Rear half of a humanoid's chest; it carries both shoulders. Datum: waist axis at the torso's underside, y rearward, x left.

- Bottom section: rim at z = 58, 147 × 120 mm; screws at z = 64, x = 0 and on each side at y = 7.
- Top section: rim at z = 250, 166 × 134 mm; screws at z = 244, x = 0 and ±42.
- Front half: meets it at y = 0, and comes off with the arms in place; screws at y = -7, z = 110 and 138.
- Shoulder servo frames: undersides at z = 158.3, centred on x = ±66.5, holes ±6.6 by ±22.8 mm; 2.74 N m at stall about either horizontal axis. Each needs a side opening at least 55 mm wide above it.
- Circuit board: 80 × 157 mm, 10 mm inside the back wall; four M3 screws, x = ±25, z = 76 and 224.
- Stop button M16 at x = -53, z = 122; start button M12 at z = 88 below it; data socket M21 at x = 53, z = 122.
- Four leads leave each side near z = 222, with plugs of up to 18 × 5 mm.
- Two a year.

Because the front must come off with the arms in place, both shoulder ledges belong to this piece. They reach forward past the parting plane to y = -33.7. At stall the closest screw rows carry 2.74 / 0.0132 = 208 N, or 104 N a screw, so the ledges are about 10 mm thick.

The rest is a 5 mm ABS wall. It is printed upright on its lower rim, with supports under the ledges, tabs, jambs, eyes and pads; two a year rule out a mould. Each side opening is 68 mm wide, half of it in the front half.

Four tabs, 6.8 mm thick, reach 14 mm past the parting plane, inside the front half, and take its side screws. At x = 53 the back already rounds off, so the buttons and the socket get flat pads outside and flat seats inside for their nuts. Board and rim screws have sunk heads. A closed eye, 6.5 × 20 mm, on each rear jamb guides the arm's leads.

The part in CadQuery (millimetres):

```python
"""Torso back."""

import cadquery as cq

SIDES = {1: "left", -1: "right"}
SHOULDER_X, SHOULDER_Z = 121, 204
PLAY = 0.3  # round servo cases and between printed pieces that move
SLIP = 0.2  # lips and spigots
CLEAR = {2: 2.4, 2.2: 2.6, 2.5: 2.8, 2.9: 3.4, 3: 3.4}
PILOT = {2.2: 1.7, 2.9: 2.3}
SPOT = {2: 4.6, 2.2: 4.8, 2.5: 5.4, 2.9: 6.2, 3: 6.4}
SHEET, BEND_R = 1.9, 2
SHOULDER = {"width": 35.6, "tail": 39.3, "half": 15, "face": 20.5, "reach": 34}
LUG_INSET = 2.8
STAND = 9.2  # web to the lug screws
WING = 5
WING_EDGE = 4.5
TORSO_W = 174
TORSO_WALL = 5
TORSO_R = 34
TORSO_BASE, TORSO_FLARE = (70.5, 58), (0.05, 0.037)  # half width and half depth at the bottom, and their growth with height
TRAY_SEAM = 58
CAP_SEAM = 250
LIP_H, LIP_T, HEAD_SINK = 12, 7, 2.5
WINDOW_W = 68
JAMB = 5
JAMB_Z = 163
LEDGE_X = 42
LEDGE_T = 10
POST_X, POST_Z = 25, (76, 224)
LEAD_GUIDE, LEAD_GUIDE_AT, LEAD_GUIDE_WALL = (6.5, 20), ((79, 85), 222), 2  # the slot, its x and its height: high on the rear jamb, where the arm never comes
TOP_SCREW_X, SIDE_SCREW_Y, TAB_Z = 42, 7, (110, 138)
INLET, STOP, START = (21, 30), (16, 24), (12, 14 + 4)  # what is screwed through the back: its thread and its pad's diameter
PAD_X = 53
PAD_Z = 122
START_Z = 88
PAD_WALL = 2
X, Y, Z = cq.Vector(1, 0, 0), cq.Vector(0, 1, 0), cq.Vector(0, 0, 1)
FAR = 300


def both(half):
    return -half, half


def corners(x, y):
    return [(i * x, j * y) for i in (-1, 1) for j in (-1, 1)]


def block(xs, ys, zs):
    middle = tuple(sum(ends) / 2 for ends in (xs, ys, zs))
    return cq.Workplane("XY", origin=middle).box(*(abs(b - a) for a, b in (xs, ys, zs)))


def pin(d, z0, z1):
    """A cylinder from z0 to z1."""
    return cq.Workplane("XY", origin=(0, 0, z0)).circle(d / 2).extrude(z1 - z0)


def put(tool, places):
    """A copy of the tool at each place."""
    return cq.Workplane("XY").newObject([tool.val().moved(p) for p in places])


def screw_seat(d, grip, sink):
    """Clearance hole under a screw head, which lies sink below the surface."""
    return pin(CLEAR[d], -grip - 0.5, 0.5).union(pin(SPOT[d], 0, sink))


def wing_half(s):
    """Half the width and half the length of a base frame's wings."""
    return s["half"] - BEND_R - SHEET, s["width"] / 2 + WING + WING_EDGE


def wing_screws(s):
    return [cq.Location((x, y, SHEET)) for x, y in corners(wing_half(s)[0] - WING_EDGE, s["width"] / 2 + WING)]


def tail_drop(s):
    """From a servo's axis to the underside of its base frame."""
    return s["tail"] - LUG_INSET + STAND


def torso_half(z, wall=0):
    return [base + flare * z - wall for base, flare in zip(TORSO_BASE, TORSO_FLARE)]


def torso_section(z, wall=0):
    w, d = torso_half(z, wall)
    plan = cq.Sketch().rect(2 * w, 2 * d).vertices().fillet(TORSO_R - wall).reset()
    return plan.moved(cq.Location((0, 0, z)))


def torso_band(z0, z1, wall=0):
    return cq.Workplane("XY").placeSketch(torso_section(z0, wall), torso_section(z1, wall)).loft(ruled=True)


def on_wall(way, across, z, depth=0):
    """A place on the torso's front, back or side, square to the wall and depth under its surface."""
    k = 0 if way.x else 1
    along = Z.cross(way)
    origin = way * torso_half(z)[k] + along * across + Z * z
    return cq.Location(cq.Plane(origin, along, way - Z * TORSO_FLARE[k])) * cq.Location((0, 0, -depth))


def cap_screws(way):
    return [on_wall(way, x, CAP_SEAM - LIP_H / 2, HEAD_SINK) for x in (-TOP_SCREW_X, 0, TOP_SCREW_X)]


def tray_screws(way):
    z = TRAY_SEAM + LIP_H / 2
    return [on_wall(way, 0, z, HEAD_SINK)] + [on_wall(X * side, side * way.y * SIDE_SCREW_Y, z, HEAD_SINK) for side in SIDES]


def post_places(way, depth=0):
    """The four spacers of a board: from the middle of the wall's outside."""
    middle = on_wall(way, 0, sum(POST_Z) / 2, depth)
    return [middle * cq.Location((x, y, 0)) for x, y in corners(POST_X, (POST_Z[1] - POST_Z[0]) / 2)]


TAB_SCREWS = [on_wall(X * side, -side * SIDE_SCREW_Y, z, HEAD_SINK) for side in SIDES for z in TAB_Z]
PITCH_SERVO_X = SHOULDER_X - SHOULDER["reach"] - SHOULDER["face"]
LEDGE_Z = SHOULDER_Z - tail_drop(SHOULDER)
STOP_BUTTON, DATA_INLET, START_BUTTON = on_wall(Y, PAD_X, PAD_Z), on_wall(Y, -PAD_X, PAD_Z), on_wall(Y, PAD_X, START_Z)  # all stand proud of the back


def ledge_seat(side):
    return cq.Location((side * PITCH_SERVO_X, 0, LEDGE_Z))


def jamb(side, z0, z1):
    """The upright frame of a shoulder window."""
    return block((side * (torso_half(JAMB_Z)[0] - 3), side * TORSO_W / 2), both(WINDOW_W / 2 + JAMB), (z0, z1))


def panel_hole(thread, pad, size=0.4):
    """The hole for an inlet or a button with its countersunk mouth, and room for its nut."""
    r = (thread + 0.4) / 2
    return (
        cq.Workplane("XZ")
        .polyline(
            [
                (0, -4 * TORSO_WALL),
                (pad / 2, -4 * TORSO_WALL),
                (pad / 2, -TORSO_WALL),
                (r, -TORSO_WALL),
                (r, -size),
                (r + size, 0),
                (r + size, 1),
                (0, 1),
            ]
        )
        .close()
        .revolve(360, (0, 0, 0), (0, 1, 0))
    )


def torso_wall(way):
    """The front or back half between tray and cap, with its shoulder windows and screw seats."""
    grip, sink = TORSO_WALL - HEAD_SINK, HEAD_SINK + 1
    return (
        torso_band(TRAY_SEAM, CAP_SEAM)
        .union(jamb(1, JAMB_Z, CAP_SEAM))
        .union(jamb(-1, JAMB_Z, CAP_SEAM))
        .cut(torso_band(TRAY_SEAM - 1, CAP_SEAM + 1, TORSO_WALL))
        .cut(block(both(FAR), (0, -way.y * FAR), (0, FAR)))
        .cut(block(both(FAR), both(WINDOW_W / 2), (LEDGE_Z - LEDGE_T, FAR)))
        .cut(put(screw_seat(2.9, grip, sink), cap_screws(way) + tray_screws(way)))
        .cut(put(screw_seat(3, grip, sink), post_places(way, HEAD_SINK)))
    )


def lead_guide(side):
    """The eye on a shoulder window's rear jamb that the arm's leads and their plugs pass through."""
    (wide, high), ((x0, x1), z) = LEAD_GUIDE, LEAD_GUIDE_AT
    middle = cq.Workplane("XY", origin=(side * (x0 + x1) / 2, (WINDOW_W - wide) / 2 - SLIP, z))
    slot = middle.box(x1 - x0, wide, high).edges("|X").fillet(1)
    return (
        middle.box(x1 - x0, wide + 2 * LEAD_GUIDE_WALL, high + 2 * LEAD_GUIDE_WALL)
        .edges("|X")
        .fillet(1 + LEAD_GUIDE_WALL)
        .cut(slot)
    )


# ledges of the shoulder servos, on the side and the back
ledges = (
    torso_band(LEDGE_Z - LEDGE_T, LEDGE_Z)
    .cut(block(both(LEDGE_X), both(FAR), (0, FAR)))
    .cut(block(both(FAR), (-FAR, PLAY - WINDOW_W / 2), (0, FAR)))
    .cut(block(both(FAR), (-FAR, 0), (0, LEDGE_Z - LEDGE_T + PLAY)))
)
back = torso_wall(Y).union(ledges)

panels = (STOP_BUTTON, STOP), (START_BUTTON, START), (DATA_INLET, INLET)
inside = torso_band(TRAY_SEAM, CAP_SEAM, TORSO_WALL - 1)
for place, (thread, pad) in panels:  # flat pads where the back rounds off
    boss = put(pin(pad + 2 * PAD_WALL, -4 * TORSO_WALL, 0), [place])
    back = back.union(boss.cut(inside))
for place, (thread, pad) in panels:
    back = back.cut(put(panel_hole(thread, pad), [place]))

for side in SIDES:
    wing_places = [ledge_seat(side) * p for p in wing_screws(SHOULDER)]
    back = back.cut(put(pin(PILOT[2.9], -LEDGE_T - SHEET, 0), wing_places))
    tab_places = [on_wall(X * side, 0, z, TORSO_WALL) for z in TAB_Z]  # tabs that the front is screwed to
    back = back.union(put(block((-side * 14, side * 12), both(8), (-LIP_T, -SLIP)), tab_places))
    back = back.union(put(block((0, side * 12), both(8), (-SLIP, 1)), tab_places))
    back = back.union(lead_guide(side))
back = back.cut(put(pin(PILOT[2.9], -9.5 - 1, 0), TAB_SCREWS))

result = back
```
